The left wheel arm of a robot vacuum drops into an open well in the chassis. Your part closes the well from above, and holds the arm's spring and lift switch. Datum: robot's centre on the floor; x ahead, y left, z up.

- Well: rim at z 35, x −31 to 63.8, y 100.5 to 138.5; beside the tyre it reaches back to x −51. Holes for 2.9 mm screws: (−39, 131), (72.5, 116), (26, 92.5).
- Pivots lie half in the rim: 27.2 mm and 8 mm at x 48, in the inner and outer wall; another 8 mm at x 12, inner wall, is the roller housing's.
- Tyre: radius 35 about x −10, z 35; y 102 to 121.
- Arm's horn: 9 wide, at x 48, y 131 to 134, up to z 69. It must stop after swinging back 26 degrees.
- Arm's ear: top at x 5.5, z 54.3; stop it there, against 42 N.
- Spring: 16 N, from the horn to x −29, y 132.5, z 64.5.
- Switch: at (41, 110), holes 6.5 apart.

The deck is at z 71, or 74 over the tyre and the spring's rear end (x −31 to 7, y 97.5 to 137.5), where a washer and a screw head add 2.9 mm to whatever holds the spring. 50,000 a year.

The arm's stops, spring and switch meet in one piece, so one moulding sets them relative to each other. I choose PC-ABS for its toughness, with walls of about 2 mm and a roof of 1.8 mm.

The box ends at z 59.3. The tyre needs more height, so a round hood rises over it, with 1 mm of room inside and its top at z 73.1, just under the deck's recess.

The lower edge carries the upper halves of the three pivot seats, with 0.15 mm of play in radius. The arm can thus be laid in from above and trapped by three screws.

The horn passes through a slot whose rear end is at x 31.1. That is where its edge arrives after 26 degrees, so the slot is the lower stop. A block under the roof meets the ear as the upper stop.

The spring's post is 5.8 mm thick. At its foot, 16 × 5.2 = 83 N mm gives about 4.4 MPa. A second opening lets the spring dip as the wheel drops. A pin and a screw boss hold the switch under the roof.

The part in CadQuery (millimetres):

```python
"""Left wheel cover."""

from math import atan2, cos, degrees, dist, radians, sin, tan
import cadquery as cq

DRAFT = 1
RIB_DRAFT = 0.6
WALL = 2
PILOT = 2.3
CLEAR = 3.2
SWITCH_PILOT, SWITCH_PIN, SWITCH_HOLES = 1.4, 1.9, 3.25  # each microswitch stands on a pin and takes a 1.8 screw
Z_TOP = 77
R_WHEEL = 35
AXLE_X = -10
PIVOT_X, Z_PIVOT, ARM_Y, WHEEL_DROP = 48, 35, 122, 26  # degrees of drop
WELL_Y = (100.5, 138.5)
WELL_STEP = (-31, 123)
WELL_X = (-51, 63.8)
Z_HOOD, HORN_HEIGHT, HORN_WIDTH, ANCHOR_X, SPRING_Y = 59.3, 29.5, 9, -26, 132.5
COVER_SCREWS, LIFT_SWITCH_AT = [(-39, 131), (72.5, 116), (26, 92.5)], (41, 110)
TRUNNION, R_SLEEVE = 8, 13.6
FLOAT_X = 12
WHEEL_CASE_EAR = (42.5, 16.5)


def polar(r, angle, about=(0, 0)):
    return about[0] + r * cos(radians(angle)), about[1] + r * sin(radians(angle))


def slope(angle):
    return tan(radians(angle))


def rect(x0, x1, y0, y1, z, r=0):
    """A rectangle at height z, ready to extrude."""
    outline = cq.Sketch().rect(x1 - x0, y1 - y0)
    if r:
        outline = outline.vertices().fillet(r).reset()
    return cq.Workplane("XY", origin=((x0 + x1) / 2, (y0 + y1) / 2, z)).placeSketch(outline)


def disc(r, at, z):
    return cq.Workplane("XY", origin=(*at, z)).circle(r)


def inside_corners(body):
    """The edges in which two faces meet in a sharp hollow corner."""
    solid = body.solids().val()

    def hollow(edge):
        middle = edge.positionAt(0.5)
        normals = [face.normalAt(middle).normalized() for face in edge.ancestors(solid, "Face").Faces()]
        if len(normals) != 2:
            return False
        a, b = normals
        return a.cross(b).Length > 0.5 and solid.isInside(middle + (a - b) * 0.1)

    return body.edges().filter(hollow)


def pivot_bores():
    """The seats of the wheel arm and of the roller housing: half in the chassis, half in the wheel cover."""
    y0, y1 = WELL_Y
    sleeve = cq.Workplane("XZ", origin=(PIVOT_X, y0 - 4, Z_PIVOT)).circle(R_SLEEVE + 0.15).extrude(-5)
    trunnion = cq.Workplane("XZ", origin=(PIVOT_X, y1 - 1, Z_PIVOT)).circle(TRUNNION / 2 + 0.15).extrude(-4)
    roller = cq.Workplane("XZ", origin=(FLOAT_X, y0 - 4, Z_PIVOT)).circle(TRUNNION / 2 + 0.15).extrude(-5)
    return [sleeve, trunnion, roller]


def tyre_hood(grow):
    r = R_WHEEL + 1 + grow
    side = (
        cq.Workplane("XZ", origin=(0, 90, 0))
        .moveTo(WELL_X[0] - grow, Z_PIVOT)
        .lineTo(WELL_X[0] - grow + 0.1, Z_PIVOT + 4)
        .lineTo(*polar(r, 148, (AXLE_X, Z_PIVOT)))
        .threePointArc((AXLE_X, Z_PIVOT + r), (AXLE_X + r, Z_PIVOT))
        .close()
        .extrude(-40)
    )
    width = rect(-60, 40, WELL_Y[0] - grow, WELL_STEP[1] + grow, Z_PIVOT).extrude(Z_TOP - Z_PIVOT, taper=RIB_DRAFT)
    return side.intersect(width)


Z_ANCHOR = Z_PIVOT + HORN_HEIGHT + 4.5


def make_left_wheel_cover():
    wall, under = 2.1, Z_HOOD - 1.8
    roof = Z_HOOD - under
    screw, pin = [(LIFT_SWITCH_AT[0], LIFT_SWITCH_AT[1] + y) for y in (SWITCH_HOLES, -SWITCH_HOLES)]
    stop = PIVOT_X - HORN_WIDTH / 2 / cos(radians(WHEEL_DROP)) - (Z_HOOD - Z_PIVOT) * slope(WHEEL_DROP)

    cover = rect(
        WELL_STEP[0] - wall, WELL_X[1] + wall, WELL_Y[0] - wall, WELL_Y[1] + wall, Z_PIVOT, 2
    ).extrude(Z_HOOD - Z_PIVOT, taper=RIB_DRAFT)
    cover = cover.union(tyre_hood(wall))
    for x, y in COVER_SCREWS:
        end_x, end_y = min(max(x, WELL_STEP[0]), WELL_X[1]), max(y, WELL_Y[0])
        lug = (
            cq.Workplane("XY", origin=((x + end_x) / 2, (y + end_y) / 2, Z_PIVOT))
            .slot2D(dist((x, y), (end_x, end_y)) + 7.4, 7.4, degrees(atan2(end_y - y, end_x - x)))
            .extrude(WALL)
        )
        cover = cover.union(lug)
    well = rect(WELL_STEP[0], WELL_X[1], *WELL_Y, Z_PIVOT).extrude(under - Z_PIVOT, taper=RIB_DRAFT)
    cover = cover.cut(well).cut(tyre_hood(0))
    cover = inside_corners(cover).filter(lambda edge: edge.Length() > 3).fillet(wall / 2)

    for seat in pivot_bores():
        cover = cover.cut(seat)
    cover = cover.cut(
        cq.Workplane("XY", origin=(0, 0, Z_PIVOT)).pushPoints(COVER_SCREWS).circle(CLEAR / 2).extrude(WALL)
    )

    # the slot's end stops the drop
    cover = cover.cut(rect(stop, PIVOT_X + 6, SPRING_Y - 2.3, SPRING_Y + 2.3, under).extrude(roof))
    cover = cover.cut(disc(3, (LIFT_SWITCH_AT[0] - 8, LIFT_SWITCH_AT[1]), under).extrude(roof))
    # the spring dips here as the wheel drops
    cover = cover.cut(rect(AXLE_X + 6, stop - 3.5, SPRING_Y - 3.3, SPRING_Y + 3.3, under, 1).extrude(roof))

    # the arm's upper stop
    ear = WHEEL_CASE_EAR
    cover = cover.union(
        rect(PIVOT_X - ear[0] - 2, PIVOT_X - ear[0] + 2, ARM_Y + 4, WELL_Y[1] + 1, under)
        .extrude(Z_PIVOT + ear[1] + 2.8 - under, taper=RIB_DRAFT)
    )

    cover = cover.union(disc(SWITCH_PIN / 2, pin, under).extrude(-4))
    cover = cover.union(disc(2.2, screw, Z_HOOD).extrude(under + 5 - Z_HOOD, taper=DRAFT))
    cover = cover.cut(disc(SWITCH_PILOT / 2, screw, under).extrude(5, taper=RIB_DRAFT))

    height = Z_ANCHOR - Z_HOOD
    anchor = (
        cq.Workplane("XZ", origin=(ANCHOR_X, SPRING_Y, Z_HOOD))
        .polyline([
            (0, 0),
            (2.9, 0),
            (2.9 - (height - 0.6) * slope(DRAFT), height - 0.6),
            (2.7, height - 0.6),
            (2.7 - 0.6 * slope(35), height),
            (0, height),
        ])
        .close()
        .revolve(360, (0, 0, 0), (0, 1, 0))
    )
    cover = cover.union(anchor)
    return cover.cut(disc(PILOT / 2, (ANCHOR_X, SPRING_Y), Z_ANCHOR).extrude(under - Z_ANCHOR, taper=RIB_DRAFT))


result = make_left_wheel_cover()
```
